- Rear wall of the hollow pedestal under the front of a wafer dryer. It closes the pedestal and helps to carry the machine.
- Datum: the pedestal's rear plane and its lower edge. The pedestal is 328 mm high. Stand uprights touch the rear plane, so nothing may project behind it.
- Two polypropylene side walls have rebates 6.35 mm wide along their rear edges, with 409.3 mm between the rebates' floors.
- Two polypropylene decks, 12.7 mm thick and 409.3 mm wide, lie at heights 0 to 12.7 and 315.3 to 328 mm. Their rear edges end 4.85 mm in front of the rear plane.
- The upper deck may carry half of an 80 kg machine: 80 × 9.81 / 2 = 390 N.
- Joints are permanent; drips of water may reach them.
- Yearly need: 150.

This wall joins four polypropylene panels for good, so it is polypropylene too and can be welded to them. It is routed from 6.35 mm sheet, which fills the side walls' rebates flush with the rear plane.

- **Outline:** 409.3 × 328 mm, from rebate floor to rebate floor and over the full height of the pedestal.
- **Rebates:** one along the top and one along the bottom of the inner face, each 12.7 mm wide and 1.5 mm deep. The decks' edges drop into them, which sets both heights for welding without a jig.
- **Load path:** the upper deck stands on the rebate's 1.5 mm ledge. Even if this ledge took all 390 N, it would see 390 / (409.3 × 1.5) = 0.6 MPa, and the weld and the side walls share the load.
- **Side edges:** left plain, because the side walls carry the rebates there.

CAD program (OpenSCAD, mm):

```openscad
// Pedestal back, lying on its inner face, z = 0, with the origin in the middle.
// The brief's rear plane is z = 6.35 and its lower edge y = -164; y points up in the machine.

$fn = 96;

SHEET = 6.35;
BOARD = 12.7;
WIDTH = 419;
LOW_Z = 252;
DECK_Z = 580;
TONGUE = 1.5;
LET_IN = SHEET - TONGUE;  // what a rebate leaves of a wall

PEDESTAL_H = DECK_Z - LOW_Z;

// With rebates of these widths along its low and high y edges, in the face z = 0.
module panel(width, depth, thickness, low, high) {
    rotate([90, 0, 90])
        linear_extrude(height = width, center = true)
            polygon([
                [low - depth / 2, 0],
                [depth / 2 - high, 0],
                [depth / 2 - high, TONGUE],
                [depth / 2, TONGUE],
                [depth / 2, thickness],
                [-depth / 2, thickness],
                [-depth / 2, TONGUE],
                [low - depth / 2, TONGUE]
            ]);
}

module pedestal_back() {
    panel(WIDTH - 2 * LET_IN, PEDESTAL_H, SHEET, low = BOARD, high = BOARD);
}

pedestal_back();
```
